Mounting for a small stepper motor in a robot's forearm, adjustable to tension its belt. 100 off a year.

Origin on the motor's shaft, x along the belt. The motor hangs below: pilot 38.1 mm, 1.6 mm high, and four plain holes for M4 on a 47.1 mm square, in ears 5 mm thick. The screws come from the motor's side. The forearm offers four level bosses with M4 threads at (±21, ±40.5), in a milled pocket 69 mm long in x and 94 mm wide, with 5.5 mm corners. The motor must move 2 mm either way along x.

The belt's pulley sits on the motor's shaft and starts 10 mm above the bosses. The belt pulls up to 87 N when the motor's brake slips, besides its tension. Dry, enclosed.

A flat plate between motor and bosses is enough. The motor's screws decide its thickness: 4 mm of S235 takes their M4 threads directly, nearly six turns, so no nuts are needed behind it. That leaves 6 mm between plate and pulley.

The plate is 62 × 92 mm, which leaves 3.5 mm at each end of the pocket for the 2 mm of travel and 1 mm at each side. Slots at the four bosses allow that travel along the belt; across it they are 4.5 mm wide. The 38.4 mm centre hole fits the motor's pilot closely.

Outline, hole and slots are laser-cut. The four threads are drilled and tapped afterwards, then the plate is tumbled and zinc plated.

The part in OpenSCAD (millimetres):

```openscad
// Pitch motor plate.

$fn = 96;
eps = 0.01;

CLEARANCE = 4.5;            // M4

// NEMA 23
MOTOR_SQUARE = 47.1;        // of its fixing holes
MOTOR_SCREW = 4;
MOTOR_PILOT = 38.1;

PITCH_PLATE = [62, 92, 4];
PITCH_PLATE_SCREWS = four(21, 40.5);
PITCH_PLATE_HOLES = four(MOTOR_SQUARE / 2, MOTOR_SQUARE / 2);

function four(x, y) = [[x, y], [-x, y], [-x, -y], [x, -y]];

module panel(length, width, r) {
    offset(r = r)
        square([length - 2 * r, width - 2 * r], center = true);
}

module slots(points, length, width) {
    for (p = points)
        translate(p)
            hull()
                for (x = [-length / 2, length / 2])
                    translate([x, 0])
                        circle(d = width);
}

// Threads stand at their major diameter.
module drill(points, d, depth) {
    for (p = points)
        translate([p[0], p[1], -eps])
            cylinder(d = d, h = depth + 2 * eps);
}

module pitch_plate_blank() {
    difference() {
        panel(PITCH_PLATE[0], PITCH_PLATE[1], 5);
        circle(d = MOTOR_PILOT + 0.3);
        slots(PITCH_PLATE_SCREWS, 4, CLEARANCE);
    }
}

difference() {
    linear_extrude(height = PITCH_PLATE[2])
        pitch_plate_blank();
    drill(PITCH_PLATE_HOLES, MOTOR_SCREW, PITCH_PLATE[2]);
}
```
